We need the front half of the shell round a small walking robot's hips. It hides the frame and two hip drives, and takes knocks but no body load. From the waist's centre, x runs sideways, y to the rear and z up.

- Frame plate: front face at y −50.5, with 3.4 mm holes for fixing at x 8, z −65 and x −8, z −73, reached from inside the frame. The rear frame plate is the same piece turned round, and its 7 mm holes let a driver through to them before the drives go in. In the front plate these 7 mm holes lie at x −8, z −65 and x 8, z −73.
- Side faces: planes through x ±60, z −73, leaning 25° outward as they rise. An 84 mm drive passes through each at that point, and so do the ends of frame plates whose outer faces are at y ±50.5.
- A trim piece on each side face, 112 × 95, hides the opening.
- Waist band above: its lower edge rises from z −40 in the middle to z −1 at x ±72.
- The rear half meets this one at y 0.
- Indoor use. 100 a year.

The shell curves in every direction, and 100 a year wouldn't repay a mould, so it is printed in PA12 with 2 mm walls.

It reaches forward to y −61, which leaves room for two 9 mm bosses between the skin and the frame plate. Each has a 2.3 hole, 6.7 deep, for a 2.9 tapping screw driven from behind, so no screw shows in front. The bosses stand at the plate's fixing holes, x 8, z −65 and x −8, z −73. With their sides changed, 16 mm away, they would meet its 7 mm driver holes, and the screws' 5.5 mm heads would pass through these.

The side faces are flat, so that the trim sits close. Their opening, when both halves are joined, is an 88 mm circle round the drive, joined with a rectangle for the plates' ends: 103 long, from 18 below the drive's centre to 21 above it, measured along the face. That clears the plates by 1 mm and leaves a rim of over 1 mm at the rectangle's corners, and the trim overlaps its ends by 4.5 mm. A plain 107 × 88 opening with rounded corners would run up to about 2.5 mm past the edge of the flat face, and cut slots about 3 mm wide in the curved shell, which would show beside the trim. The rear half's designer is asked for the same opening. The upper edge follows the waist band with a 0.3 gap, and the parting edge stands back 0.2. Below, the shell closes in a round barrel shape.

The model, in build123d:

```python
"""Front pelvis cover."""

import functools
import math
from bisect import bisect
from itertools import accumulate
from build123d import *

HIP_CANT = 25  # the hip pitch axis points outward and down
HIP_FACE = Vector(60, 0, -73)  # where it leaves the pelvis
HIP_AXIS = Vector(math.cos(math.radians(HIP_CANT)), 0, -math.sin(math.radians(HIP_CANT)))
WALL = 2
SEAM = 0.2  # each half stands back this far from a parting


def centred(rows):
    return [(z, -w, w, y0, y1, n) for z, w, y0, y1, n in rows]


PELVIS_ROWS = centred([(-3, 73, -38, 38, 2.1), (-18, 80, -49, 49, 2.2), (-40, 84, -58, 58, 2.9), (-62, 86, -61, 61, 4.4), (-118, 86, -61, 61, 5)])
BAND_ROWS = centred([(-50, 68, -60, 60, 2.5), (-25, 69, -61.5, 61.5, 2.4), (-2, 67, -61, 61, 2.1)])
BAND_EDGE = [(-72, -1), (-56, -22), (-30, -36), (0, -40), (30, -36), (56, -22), (72, -1)]  # x, z
PELVIS_WALL = (43.5, 50.5)
PELVIS_POSTS = [(8, -65), (-8, -73)]  # x, z of the front plate's fixing holes
X, Y, Z = Vector(1, 0, 0), Vector(0, 1, 0), Vector(0, 0, 1)
UPRIGHT = Plane(origin=(0, 0, 0), x_dir=Z, z_dir=Y)  # rows that run along z
FAR = 400


def seat(at, way, x=None):
    """A place whose z points along way."""
    return Plane(origin=at, z_dir=way, x_dir=x).location


def rod(d, a, b):
    a, b = Vector(a), Vector(b)
    return Solid.make_cylinder(d / 2, (b - a).length, Plane(origin=a, z_dir=b - a))


def disc(d, z0, z1):
    return rod(d, (0, 0, z0), (0, 0, z1))


def block(x0, x1, y0, y1, z0, z1):
    (x0, x1), (y0, y1), (z0, z1) = sorted((x0, x1)), sorted((y0, y1)), sorted((z0, z1))
    return Solid.make_box(x1 - x0, y1 - y0, z1 - z0, Plane(origin=(x0, y0, z0)))


def outline(points):
    """A face through corners (u, v), or (u, v, radius) where they are rounded."""
    face = Face(Wire.make_polygon([p[:2] for p in points]))
    for p in points:
        if len(p) > 2:
            face = face.fillet_2d(p[2], [face.vertices().sort_by_distance((*p[:2], 0))[0]])
    return face


def rounded_face(w, h, r, at=(0, 0)):
    return outline([(at[0] + i * w / 2, at[1] + j * h / 2, r) for i, j in ((-1, -1), (1, -1), (1, 1), (-1, 1))])


def prism(face, axis, a, b):
    """A face drawn as (y, z), (x, z) or (x, y), pushed from a to b along X, Y or Z."""
    plane = Plane.YZ if axis is X else Plane.XZ if axis is Y else Plane.XY
    return Solid.extrude(Pos(axis * a) * (plane * face), axis * (b - a))


def cut(*solids):
    add(list(solids), mode=Mode.SUBTRACT)


def join(*solids):
    add(list(solids))


def keep(solid):
    add(solid, mode=Mode.INTERSECT)


def common(a, b):
    return Compound(a.intersect(b).solids())


def section(x, y0, y1, z0, z1, n):
    """A superellipse across X."""
    y, half, mid, edges = (y0 + y1) / 2, (y1 - y0) / 2, (z0 + z1) / 2, []
    for high in (z1 - mid, z0 - mid):
        turns = [k * math.pi / 400 for k in range(401)]
        rise = [abs(math.sin(t)) ** (2 / n) if 0 < k < 400 else 0 for k, t in enumerate(turns)]
        fine = [Vector(x, y + half * math.copysign(abs(math.cos(t)) ** (2 / n), math.cos(t)), mid + high * r) for t, r in zip(turns, rise)]
        run = [0, *accumulate((b - a).length for a, b in zip(fine, fine[1:]))]
        spots = [(bisect(run, s := run[-1] * k / 12) - 1, s) for k in range(1, 12)]
        points = [fine[0], *(fine[i] + (fine[i + 1] - fine[i]) * ((s - run[i]) / (run[i + 1] - run[i])) for i, s in spots), fine[-1]]
        ways = [Vector(0, 0, way * high).normalized() * (run[-1] / 12) for way in (1, -1)]
        edges.append(Edge.make_spline(points, ways, parameters=list(range(13)), scale=False))
    return Wire(edges)


def row_at(rows, x):
    """The row at x, on curves that pass through the given ones and never overshoot them."""
    steps = [b[0] - a[0] for a, b in zip(rows, rows[1:])]
    rates = [[(v - u) / h for u, v in zip(a, b)] for a, b, h in zip(rows, rows[1:], steps)]
    slopes = [rates[0], *([2 * p * q / (p + q) if p * q > 0 else 0 for p, q in zip(a, b)] for a, b in zip(rates, rates[1:])), rates[-1]]
    k = min(max(bisect([r[0] for r in rows], x) - 1, 0), len(steps) - 1)
    t, h = (x - rows[k][0]) / steps[k], steps[k]
    return [(1 + 2 * t) * (1 - t) ** 2 * a + t * (1 - t) ** 2 * h * p + t * t * (3 - 2 * t) * b + t * t * (t - 1) * h * q
            for a, b, p, q in zip(rows[k], rows[k + 1], slopes[k], slopes[k + 1])]


def closed(rows, root, depth, how):
    """Rows that close an end from root over depth: "flat" with a round edge, or a round-edged drum about the rows' "first" or "second" width."""
    out = []
    for angle in range(0, 85, 12):
        t, f = math.sin(math.radians(angle)), math.cos(math.radians(angle))
        x, y0, y1, z0, z1, n = row_at(rows, root + depth * t)
        y, z, full = (y0 + y1) / 2, (z0 + z1) / 2, (1 - t**n) ** (1 / n)
        fy, fz = {"first": (full, f), "second": (f, full), "flat": (1, 1)}[how]
        edge = abs(depth) * (1 - f) * (how == "flat")
        out.append((x, y + (y0 - y) * fy + edge, y + (y1 - y) * fy - edge, z + (z0 - z) * fz + edge, z + (z1 - z) * fz - edge, n))
    return out


def body(rows, wall=0.0, start=None, end=None, at=UPRIGHT, count=10):
    """A smooth solid through rising rows; with wall, the room inside it, which runs past an open end. start and end are (depth, how)."""
    def slope(k, i):
        a, b = rows[max(k - 1, 0)], rows[min(k + 1, len(rows) - 1)]
        return (b[i] - a[i]) / (b[0] - a[0])

    laid = [(r[0], *(r[i] + wall * math.hypot(1, slope(k, i)) * (1 if i % 2 else -1) for i in range(1, 5)), r[5]) for k, r in enumerate(rows)]
    low, high = rows[0][0] + (start[0] if start else -bool(wall)), rows[-1][0] - (end[0] if end else -bool(wall))
    runs = [[row_at(laid, low + (high - low) * k / (count - 1)) for k in range(count)]]
    runs = [closed(laid, low, wall - start[0], start[1])[::-1], *runs] if start else runs
    runs += [closed(laid, high, end[0] - wall, end[1])] if end else []
    lofts = [Solid.make_loft([at * section(*r) for r in run]) for run in runs]
    ends = [Face(at * section(*r)) for r in (runs[0][0], runs[-1][-1])]
    return Solid(Shell([f for solid in lofts for f in solid.faces() if f.geom_type != GeomType.PLANE] + ends))


def half(side):
    """All that lies before (-1) or behind (1) the covers' parting."""
    return block(-FAR, FAR, side * SEAM, side * FAR, -FAR, FAR)


@functools.cache
def pelvis_skin(inset=0.0):
    return body(PELVIS_ROWS[::-1], inset, start=(54, "first"), count=7)


def hip_plane(side=1, out=0.0):
    """The pelvis' side face, moved out along the hip pitch axis."""
    at, way = HIP_FACE + HIP_AXIS * out, HIP_AXIS
    return seat((side * at.X, 0, at.Z), (side * way.X, 0, way.Z), Y)


@functools.cache
def band_skin(inset=0.0):
    return body(BAND_ROWS, inset, count=5)


def above_band_edge(drop=0.0):
    edge = Edge.make_spline([(x, z - drop) for x, z in BAND_EDGE])
    return prism(Face(Wire([edge, *Wire.make_polygon([edge @ 1, (72, 5), (-72, 5), edge @ 0], close=False).edges()])), Y, -80, 80)


def pelvis_cover(side):
    join(pelvis_skin())
    keep(half(side))
    cut(pelvis_skin(WALL).cut(*[hip_plane(s) * disc(300, -WALL, 100) for s in (1, -1)]))
    cut(*[hip_plane(s) * disc(300, 0, 100) for s in (1, -1)])
    for s in (1, -1):  # room for the drive, and for the frame plates' ends; at -x the plane's y points down
        cut(hip_plane(s) * disc(88, -WALL - 1, 1), hip_plane(s) * prism(rounded_face(103, 39, 1, (0, 1.5 * s)), Z, -WALL - 1, 1))
    cut(common(band_skin(-0.3), above_band_edge(0.3)))


def pelvis_post_seats():
    return [seat((x, -PELVIS_WALL[0], z), Y) for x, z in PELVIS_POSTS]


with BuildPart() as piece:
    pelvis_cover(-1)
    join(*[common(p * disc(9, -20, -7), pelvis_skin(WALL / 2)) for p in pelvis_post_seats()])
    cut(*[p * disc(2.3, -13.7, 0) for p in pelvis_post_seats()])

result = piece.part
```
